Turning a focus wheel must push a cross arm along the binoculars, and the arm must stay square: 0.13 mm of difference between its ends, 17 mm either side, is one dioptre. This part links wheel and arm. It slides without turning.

Distances in mm from the rear face of the arm's hub, with the arm in its reference position:
- arm: hub 5.6 long, tapped M5 x 0.5 right through
- fixed axle through everything: 3 m6, ground
- fixed frame wall: 10.6 to 13.6, with a slot 4.76 wide, open upwards
- wheel: acetal nut from 13.6 to 25.6, two starts, lead 3; bore 6.8, grooves 8.2 across and 0.8 wide
- travel: 1.6 forward and 2.9 back, ending firmly against the frame wall

A user may force the wheel with 0.2 N m at either end. Springs hold the arm forward with 5 N. Greased; 60,000 a year.

Squareness comes from a long guide on the axle. The screw is hollow, with a 3.02 mm bore 27 mm long. At most 0.03 mm of play then shifts an arm end by 0.03 x 17/27, or 0.02 mm. Brass C360 turns cleanly, runs well on the steel axle, and lets the bore be reamed in one pass.

A threaded spigot, 5.4 mm long, enters the arm up to a 6.2 mm shoulder; a relief groove lets it seat fully.

Behind the shoulder, a neck of 4.5 mm passes the frame wall. It runs from 7.7 to 15.2 mm: 3 mm for the wall plus 4.5 mm of travel, so its two ends are the stops. Forcing the wheel gives at most 2π x 200/3 = 420 N, or 48 MPa in the neck.

The thread is 8 mm across, with lands 0.75 mm wide for the nut's 0.8 mm grooves. It ends at 21.85 mm and so stays inside the nut's thread when fully back.

The model, in FreeCAD:

```python
"""Lead screw. z = 0 is the shoulder that the cross arm is screwed against; the neck's two ends are the focus stops."""

import FreeCAD as App
import Part
from FreeCAD import Vector

BREAK = 0.3
PIN_RUN_D = 3.02
NEAR, FAR = 1.6, 2.9  # forward to 2.8 m; infinity lies 1.4 back
LEAD_D = 8
LEAD_ROOT = 6.6
LEAD_PITCH = 1.5
STARTS = 2
LEAD_GROOVE = 0.75
LEAD = LEAD_PITCH * STARTS
LEAD_CHAMFER = 0.9
ARM_Y = 28
ARM_L = 5.6
SHANK_D = 6.2
JOURNAL_D = 4.5
SPIGOT_D = 5
SPIGOT_L = 5.4
RELIEF_D = 4.35
RELIEF_L = 1
LEAD_SEAT = ARM_Y + ARM_L / 2
WHEEL_Y = 44.4
NUT_THREAD_L = 12
LEAD_Z1 = WHEEL_Y + NUT_THREAD_L - 2.5 * LEAD_PITCH - LEAD_SEAT
LEAD_Z0 = WHEEL_Y + NEAR - LEAD_SEAT
SADDLE_T = 3
JOURNAL_Z = WHEEL_Y - SADDLE_T - FAR - LEAD_SEAT


def turned(outline):
    """A round body from (diameter, z) corners."""
    points = [Vector(d / 2, 0, z) for d, z in outline]
    face = Part.Face(Part.makePolygon(points + points[:1]))
    return face.revolve(Vector(0, 0, 0), Vector(0, 0, 1), 360)


def chamfered(d, z0, z1, c=BREAK):
    return [(d - 2 * c, z0), (d, z0 + c), (d, z1 - c), (d - 2 * c, z1)]


def lead_grooves(inner, outer, width, end, turns):
    """The focus thread's grooves, turn by turn, up to z = end."""
    helix = Part.Wire(Part.makeHelix(LEAD, LEAD, LEAD_D / 2).Edges)
    profile = Part.makePolygon([
        Vector(inner / 2, 0, -width / 2),
        Vector(outer / 2, 0, -width / 2),
        Vector(outer / 2, 0, width / 2),
        Vector(inner / 2, 0, width / 2),
        Vector(inner / 2, 0, -width / 2),
    ])
    turn = helix.makePipeShell([profile], True, True)
    return [
        turn.rotated(Vector(0, 0, 0), Vector(0, 0, 1), 360 * k / STARTS).translated(Vector(0, 0, end - (n + 1) * LEAD))
        for n in range(turns)
        for k in range(STARTS)
    ]


body = turned([(PIN_RUN_D, -SPIGOT_L), *chamfered(SPIGOT_D, -SPIGOT_L, 0)[:2], (SPIGOT_D, -RELIEF_L), (RELIEF_D, -RELIEF_L), (RELIEF_D, 0),
               (SHANK_D, 0), (SHANK_D, JOURNAL_Z), (JOURNAL_D, JOURNAL_Z), (JOURNAL_D, LEAD_Z0),
               *chamfered(LEAD_D, LEAD_Z0, LEAD_Z1, LEAD_CHAMFER), (PIN_RUN_D, LEAD_Z1)])
grooves = lead_grooves(LEAD_ROOT, LEAD_D + 0.4, LEAD_GROOVE, LEAD_Z1 + LEAD_PITCH, 3)
screw = body.rotated(Vector(0, 0, 0), Vector(0, 0, 1), 45)
for groove in grooves:
    screw = screw.cut(groove)

result = screw
Part.show(result)
```
